- Two code cameras sit back to back on a lift's axis, one looking down and one up. This part holds both in line.
- Datum: the lift's axis, z = 0 on the top of its base plate.
- Cameras: 29 mm square, 42 long, 130 g each. Their side faces lie at y = -14.5, with M3 threads at x = ±10, z = 37 for the lower and z = 127 for the upper.
- Base plate: M4 threads at (±10, -34).
- A carriage slides up and down round the cameras; its opening spans x = ±42 and y = ±62.
- The robot rolls over 5 mm floor lips, and the cameras must keep their aim.
- 200 a year.

If both cameras screw to one flat face, they stay in line without adjustment. An angle does this with a single bend: 3 mm S235, laser-cut, folded and zinc-plated.

The upright's face is at y = -14.5, against the cameras' sides. It is 137 mm high, 10 mm above the upper screws, and has four 3.4 mm holes. The cameras weigh little; the 3 mm is there for stiffness, since a swaying upright would blur the labels.

The foot points away from the cameras, out to y = -44, so its two screws can be reached from above. Its 4.5 mm holes leave a little play to set the cameras square. At 36 mm the strip is wider than the cameras, yet 24 mm from the carriage on each side; the foot's end clears it by 18.

CAD program (FreeCAD, mm):

```python
"""Camera bracket."""

import math
import FreeCAD as App
import Part
from FreeCAD import Vector

LIFT_BASE_Z = 104
LIFT_BASE_T = 15
LIFT_DECK = LIFT_BASE_Z + LIFT_BASE_T
CAMERA = 29
CAMERA_L = 42
CAMERA_Z = (135, 267)
CAMERA_FOOT = [(-10, -34), (10, -34)]
BRACKET_T = 3
CLEAR = {3: 3.4, 4: 4.5, 5: 5.5, 6: 6.6, 8: 9, 12: 13.5}


def folded(start, back, top, t, width):
    """Sheet with a foot along y and an upright along z, bent at an inner radius t, centred on the YZ plane."""
    x = -width / 2
    r = 2 * t
    y = back - r
    c = math.sqrt(0.5)
    section = Part.Wire([
        Part.LineSegment(Vector(x, start, 0), Vector(x, y, 0)).toShape(),
        Part.Arc(Vector(x, y, 0), Vector(x, y + r * c, r - r * c), Vector(x, back, r)).toShape(),
        Part.LineSegment(Vector(x, back, r), Vector(x, back, top)).toShape(),
        Part.LineSegment(Vector(x, back, top), Vector(x, back - t, top)).toShape(),
        Part.LineSegment(Vector(x, back - t, top), Vector(x, back - t, r)).toShape(),
        Part.Arc(Vector(x, back - t, r), Vector(x, y + t * c, r - t * c), Vector(x, y, t)).toShape(),
        Part.LineSegment(Vector(x, y, t), Vector(x, start, t)).toShape(),
        Part.LineSegment(Vector(x, start, t), Vector(x, start, 0)).toShape(),
    ])
    return Part.Face(section).extrude(Vector(width, 0, 0))


CAMERA_SCREWS = [(x, z) for z in (CAMERA_Z[0] + CAMERA_L / 2, CAMERA_Z[1] - CAMERA_L / 2) for x in (-10, 10)]

back = -CAMERA / 2
bracket = folded(CAMERA_FOOT[0][1] - 10, back, CAMERA_SCREWS[-1][1] - LIFT_DECK + 10, BRACKET_T, 36)
holes = [Part.makeCylinder(CLEAR[4] / 2, BRACKET_T, Vector(x, y, 0)) for x, y in CAMERA_FOOT]
holes += [
    Part.makeCylinder(CLEAR[3] / 2, BRACKET_T, Vector(x, back, z - LIFT_DECK), Vector(0, -1, 0))
    for x, z in CAMERA_SCREWS
]

result = bracket.cut(holes)
Part.show(result)
```
